- Bottom of a laboratory stand. It carries a sprung platform and is that platform's lower stop. 300 a year.
- Datum: centre of the underside, Z up.
- Deck nest: footprint 127.76 x 85.48 mm, ±0.25, corner radius 3.18. The smallest nest is 128.3 x 86.1 mm.
- Four shoulder screws at X ±58.4, Y ±36.8. Their 3.98 mm shoulders seat at Z 5.5, and M3 ends reach 5 mm lower. Tightened to 0.4 N m; each bends its seat with up to 680 N mm.
- A spring, 5.5 mm outside, stands round each shoulder at Z 5.5 and pushes with up to 4.4 N.
- The platform, flat, 126 x 84 mm, comes down and must stop at Z 11. It may bring 100 N onto any spot within X ±51.5, Y ±33.5.
- Spills run down the screws and must drain. Wiped with 70% ethanol.
- 4 to 80 °C; at most 400 g.

The nest and the heat choose the material. An acetal block would grow 0.8 mm in length at 80 °C and jam; a steel one would weigh over 900 g. Aluminium 6061-T6 grows 0.18 mm and comes to about 320 g. At 300 a year I mill it from plate and anodise it, with the threads masked.

The block is 11 mm thick, so its top face is the stop. Only the corners are cut down, to ledges at 5.5 mm for the screws and springs. Each pocket reaches 10 mm in from both sides, which keeps solid metal under the whole loaded field. It is open on two sides, so spills run off and a cloth gets in. Its 5.5 mm inside radius lets a 10 mm cutter sweep round and clears the spring by 1 mm.

The M3 threads go right through. Their countersink is only 3.1 mm across, which leaves a flat ring for the 3.98 mm shoulder. A 0.5 mm chamfer leads the block into the nest.

CAD program (CadQuery, mm):

```python
"""Base."""

import cadquery as cq

LENGTH, WIDTH = 127.76, 85.48
POST_L = 12  # posts in the platform; used here only to work out the ledge height
POST_PROUD = 3  # height of the posts above the platform's top face
TOP_T = POST_L - POST_PROUD
BOLT_X, BOLT_Y = 116.8, 73.6
COUNTERBORE_DEPTH = 7
SUPPORT_T = 1.5
BASE_T, BASE_CORNER_R = 11, 3.18
LEAD_IN = 0.5  # into the deck nest
LEDGE, LEDGE_R = 10, 5.5  # corner ledges for springs and bolts, open to both sides so that spills run off
THREAD_MOUTH_D = 3.1
STROKE = 3  # gap between base and support plate
SHOULDER_L = 12
THREAD_D = 3
SUPPORT_Z = BASE_T + STROKE
TOP_Z = SUPPORT_Z + SUPPORT_T
FACE_Z = TOP_Z + TOP_T
HEAD_Z = FACE_Z - COUNTERBORE_DEPTH
LEDGE_Z = HEAD_Z - SHOULDER_L

base = (
    cq.Workplane("XY")
    .rect(LENGTH, WIDTH)
    .extrude(BASE_T)
    .edges("|Z")
    .fillet(BASE_CORNER_R)
)

# Corner ledges
ledges = (
    cq.Workplane("XY", origin=(0, 0, LEDGE_Z))
    .rarray(LENGTH, WIDTH, 2, 2)
    .rect(2 * LEDGE, 2 * LEDGE)
    .extrude(BASE_T - LEDGE_Z)
    .edges("|Z")
    .fillet(LEDGE_R)
)
base = base.cut(ledges)
base = base.faces("<Z or >Z").edges().chamfer(LEAD_IN)

# Threads for the shoulder bolts
base = (
    base.copyWorkplane(cq.Workplane("XY", origin=(0, 0, LEDGE_Z)))
    .rarray(BOLT_X, BOLT_Y, 2, 2)
    .cskHole(THREAD_D, THREAD_MOUTH_D, 90)
)

result = base
```
